A 400 W servo motor inside a robot's upper arm drives the elbow by a toothed belt. It needs a mount that lets a fitter slacken and tighten the belt.

Datum: the motor's axis at mid-travel, on the seat; x across the arm, z toward the elbow.
- Motor: 60 mm square flange, 50 mm pilot 3 high, four M5 screws on a 70 mm circle. Its face lies level with the seat.
- Arm: four M5 threads at x = −15 and 2, z = 43.8 and 62.8.
- Belt: its middle runs 14.5 above the seat, and its pulley starts 8 above it. The two spans pass on either side of the threads.
- Adjustment: 4 mm along z.
- Load: a belt pull of up to 150 N, and a motor of 1.6 kg.
- Dry, enclosed space. 250 needed a year.

All four fixings lie on one side of the motor, between the belt's spans, so the plate is a 60 mm square that tapers toward the elbow. It is laser-cut from 5 mm S235, then tapped, tumbled and zinc plated. Five millimetres gives the M5 motor screws one diameter of thread and leaves 3 mm under the pulley.

At the pair of slots nearer the motor it is 48 mm wide. Across them 37 mm of metal remain, so the belt's 150 N × 14.5 mm = 2.2 N m bends it at about 14 MPa. The slots are 5.5 wide and let the plate slide 4 mm along the arm. The centre hole is 50.3 mm, which locates the motor's pilot with 0.3 mm of play. That is enough, because the slots set the belt's tension anyway.

The part in CadQuery (millimetres):

```python
"""J3 motor plate. The origin lies on the shoulder's axis, and the motor's axis at x = 14, y = 218.2; y points toward the elbow. z = 0 is the face under the pulley, and z = 5 the face on the seat."""

import math
import cadquery as cq

UPPER_ARM = 370
CLEAR = {5: 5.5}

SERVO_60 = {"pilot": 50, "pcd": 70, "screw": 5}
J3_BELT = {"pitch": 5, "teeth": 88, "driven": 30, "driver": 24}


def pitch_radius(pitch, teeth):
    return pitch * teeth / (2 * math.pi)


def centres(belt):
    """The distance between the pulleys at which the belt is taut."""
    big, small = pitch_radius(belt["pitch"], belt["driven"]), pitch_radius(belt["pitch"], belt["driver"])
    free = belt["pitch"] * belt["teeth"] - math.pi * (big + small)
    return (free + math.sqrt(free ** 2 - 8 * (big - small) ** 2)) / 4


SLOT_TRAVEL = 4  # a motor plate slides this far to tension its belt
J3_MOTOR_X = 14
J3_MOTOR_AT = (J3_MOTOR_X, UPPER_ARM - math.sqrt(centres(J3_BELT) ** 2 - J3_MOTOR_X ** 2))
J3_PLATE_T = 5
J3_PLATE_SCREWS = [(-1, 262), (-1, 281), (16, 262), (16, 281)]
J3_MOTOR_BOX = [(J3_MOTOR_X + x, J3_MOTOR_AT[1] + z) for x, z in ((-22, 22), (-22, -22), (22, -22), (22, 22))]
J3_PLATE_OUTLINE = J3_MOTOR_BOX + [(17, 283), (-2, 283)]
CORNER_R = 8

result = (
    cq.Workplane("XY")
    .polyline(J3_PLATE_OUTLINE)
    .close()
    .offset2D(CORNER_R)
    .extrude(J3_PLATE_T)
    # slots for the plate's screws
    .faces(">Z")
    .workplane(origin=(0, 0, 0))
    .pushPoints(J3_PLATE_SCREWS)
    .slot2D(SLOT_TRAVEL + CLEAR[5], CLEAR[5], 90)
    .cutThruAll()
    # the motor's pilot and screws
    .center(*J3_MOTOR_AT)
    .hole(SERVO_60["pilot"] + 0.3)
    .polarArray(SERVO_60["pcd"] / 2, 45, 360, 4)
    .hole(SERVO_60["screw"])
)
```
